Sixty times a year we need a watertight housing for a laser pointer on an underwater vehicle, good for 1 MPa. Inside go a laser module, 12 mm across and 40 mm long, and the slack of its lead. At the rear a connector screws in with an M10 × 1 thread 10 mm long, sealed under its head. It is fitted first, with its lead hanging out of the front, and the lead's small plug needs a 9 mm way. At the front a glass window, 20 mm across and 3 mm thick, sits on a 2 mm O-ring of 15 mm bore. A ring with an M22 × 1 thread, 6 mm thick, keeps it there and must be locked after tightening. A 20 mm wide clamp, bored to suit up to 30 mm, grips the outside 18 to 38 mm from the rear end.

The order of assembly shapes the inside. A 9 mm way runs forward from the connector's thread, so the lead's plug can come out at the front. It opens to 12.1 mm for the module, which is bonded in 2 mm behind the window. About 36 mm of the narrow way is left for the coiled slack.

The window rests on a land 1.4 mm wide, with the O-ring in a groove 1.6 mm deep round it, squeezed 20%. At 1 MPa the sea presses at most 314 N on that land, or 5 MPa.

The M22 thread lies outside the seal and is wet on every dive. Uncoated 316 bears that if it is rinsed in fresh water afterwards; left in salt water for weeks, it can corrode in crevices such as this thread and the O-ring's groove. A relief ends the thread cleanly, and a 1.5 mm side hole lets thread lock reach the fitted ring.

The rear thread is tapped 2.5 mm too deep, so the connector's head seats before its tip does. The tube, 26 mm across and 100 mm long, is turned from each end.

The part in FreeCAD (millimetres):

```python
"""Laser tube. z runs forward along the beam, from the middle of the clamp; the rear end lies at z = -28."""

import FreeCAD as App
import Part
from FreeCAD import Vector

UP = Vector(0, 0, 1)
TAP_LEAD = 2.5  # a blind fine thread is tapped so much past its fitting's tip, so that the head seats on its O-ring
SHORT_THREAD, PLUG_WAY = 10, 9  # length of the connector's thread, and bore of the way ahead of it for its lead's plug and slack
CAN_GROOVE = (2.7, 1.6)
LASER_R = 13
LASER_Z = (-28, 72)
LASER_THREAD = 22
LASER_MOUTH = 12
LASER_GLASS = (20, 3)
LASER_MODULE = (12, 40)
LASER_WEEP, LASER_WEEP_Z = 1.5, 67


def turned(profile):
    """Revolves corners (r, z) about z."""
    points = [Vector(r, 0, z) for r, z in profile]
    face = Part.Face(Part.makePolygon(points + points[:1]))
    return face.revolve(Vector(0, 0, 0), UP, 360)


def face_groove(r, z, size):
    return turned([(r - size[0] / 2, z), (r - size[0] / 2, z - size[1]), (r + size[0] / 2, z - size[1]), (r + size[0] / 2, z)])


LASER_SEAT = LASER_Z[1] - LASER_MOUTH
LASER_FLOOR, LASER_RING_Z = LASER_SEAT - LASER_MODULE[1] - 2, LASER_SEAT + LASER_GLASS[1]
LASER_BORE_R, LASER_RELIEF = LASER_GLASS[0] / 2 + 0.15, (LASER_RING_Z - 1, LASER_RING_Z + 1.5)
LASER_PROFILE = [(PLUG_WAY / 2, LASER_Z[0]), (LASER_R - 1, LASER_Z[0]), (LASER_R, LASER_Z[0] + 1),
                 (LASER_R, LASER_Z[1] - 0.5), (LASER_R - 0.5, LASER_Z[1]), (LASER_THREAD / 2, LASER_Z[1]),
                 (LASER_THREAD / 2, LASER_RELIEF[1]), (LASER_THREAD / 2 + 0.2, LASER_RELIEF[1]), (LASER_THREAD / 2 + 0.2, LASER_RELIEF[0]),
                 (LASER_BORE_R, LASER_RELIEF[0]), (LASER_BORE_R, LASER_SEAT), (LASER_MODULE[0] / 2 + 0.05, LASER_SEAT),
                 (LASER_MODULE[0] / 2 + 0.05, LASER_FLOOR), (PLUG_WAY / 2, LASER_FLOOR)]

tube = turned(LASER_PROFILE)
tube = tube.cut(face_groove(LASER_BORE_R - CAN_GROOVE[0] / 2, LASER_SEAT, CAN_GROOVE))
tube = tube.cut(Part.makeCylinder(10 / 2, SHORT_THREAD + TAP_LEAD, Vector(0, 0, LASER_Z[0]), UP))
# thread lock reaches the ring through it
tube = tube.cut(Part.makeCylinder(LASER_WEEP / 2, LASER_R, Vector(0, LASER_R, LASER_WEEP_Z), Vector(0, -1, 0)))

result = tube
Part.show(result)
```
